The upper hub plate of a cargo drone lies flat on eight root blocks, one for each arm, at 22.5° and every 45° from there; 60 a year are needed, for outdoor use. From the plate's centre, each block has M5 threads 133 and 168 mm out, 16 mm either side of the arm's line, and a tube clamp has two M4 bolts 255 mm out, 19 mm either side. Midway between arms come M3 pillars at 117 mm and upright walls at 168 mm, each with two tabs 12 × 2.28 mm, 22 mm off its middle; four M3 rubber mounts screw in at radius 96 mm, on the diagonals. At full thrust every block pushes inward with 2.8 kN, and a circuit board 173 mm over its corners must come out through the middle.

The 2.8 kN pushes lie in the plate's own plane, so flat sheet carries them well. I take 6061-T6, 2.28 mm thick and laser cut. Four M5 screws share each push: 700 N on 5 × 2.28 mm is 61 MPa of bearing, against a yield of 276.

The middle opening is 176 mm across, which passes the board and leaves 6.5 mm of metal to the holes of the rubber mounts. Those four holes are tapped, with four and a half turns of M3 in the sheet.

Metal is needed far out only at the tube clamps. So eight lobes, tapering to 50 mm wide, reach 266 mm, and between them the edge draws back to 175 mm, just outside the walls. The wall slots are 14 × 2.48 mm with round ends, which gives each tab about 0.25 mm of play at its ends and 0.1 mm at its faces, so all eight walls enter together.

CAD program (CadQuery, mm):

```python
"""Top plate."""

import math
import cadquery as cq

ARMS = 8
FIRST_ARM = -67.5  # azimuth of arm 1; the nose is at -90
HULL = 2.28
CLEAR = {3: 3.4, 4: 4.5, 5: 5.5, 6: 6.6, 8: 8.4}
ROOT_R = 126  # where the inner tubes and their blocks begin
HUB_FLAT, HUB_NOTCH = 175, 42  # the plates' edge between two arms, and half its length
LOBE_R, LOBE_HALF = 266, 24
HATCH_D = 176
ROOT_SCREW = (7, 16)
ROOT_ROWS = (ROOT_R + ROOT_SCREW[0], HUB_FLAT - ROOT_SCREW[0])
SADDLE_R = 255
CLAMP_BOLT = 19
WALL_R = 168
WALL_TAB = 12
WALL_TAB_AT = 22
STANDOFF_R = 117
DAMPER_R = 96
SIDES = (1, -1)


def sin(degrees):
    return math.sin(math.radians(degrees))


def cos(degrees):
    return math.cos(math.radians(degrees))


def turned(x, y, degrees):
    return (x * cos(degrees) - y * sin(degrees), x * sin(degrees) + y * cos(degrees))


def azimuth(k):
    return FIRST_ARM + k * 360 / ARMS


def on_arms(points):
    return [turned(x, y, azimuth(k)) for k in range(ARMS) for x, y in points]


def between_arms(points):
    return [turned(x, y, k * 360 / ARMS) for k in range(ARMS) for x, y in points]


def square(radius, start=0):
    return [turned(radius, 0, start + 90 * k) for k in range(4)]


def root_screws():
    return [(r, s * ROOT_SCREW[1]) for r in ROOT_ROWS for s in SIDES]


notch = turned(HUB_FLAT, -HUB_NOTCH, 180 / ARMS)
lobe = [(notch[0], -notch[1]), (LOBE_R, -LOBE_HALF - 1), (LOBE_R, LOBE_HALF + 1), notch]
middle = (HUB_FLAT + LOBE_R) / 2  # parts the lobes' outer corners from the notches

piece = cq.Workplane("XY").polyline(on_arms(lobe)).close().extrude(HULL)
piece = piece.edges("|Z").filter(lambda e: e.Center().Length > middle).fillet(4)
piece = piece.edges("|Z").filter(lambda e: e.Center().Length < middle).fillet(6)

piece = (
    piece.faces(">Z")
    .workplane(origin=(0, 0, 0))
    .hole(HATCH_D)
    .pushPoints(on_arms(root_screws()))
    .hole(CLEAR[5])
    .pushPoints(between_arms([(STANDOFF_R, 0)]))
    .hole(CLEAR[3])
    .pushPoints(on_arms([(SADDLE_R, s * CLAMP_BOLT) for s in SIDES]))
    .hole(CLEAR[4])
    .pushPoints(square(DAMPER_R, 45))
    .hole(3)
)

# the slots for the walls' tabs
slots = (
    cq.Workplane("XY")
    .pushPoints([(WALL_R, s * WALL_TAB_AT) for s in SIDES])
    .slot2D(WALL_TAB + 2, HULL + 0.2, 90)
    .extrude(HULL)
)
for k in range(ARMS):
    piece = piece.cut(slots.rotate((0, 0, 0), (0, 0, 1), k * 360 / ARMS))

result = piece
```
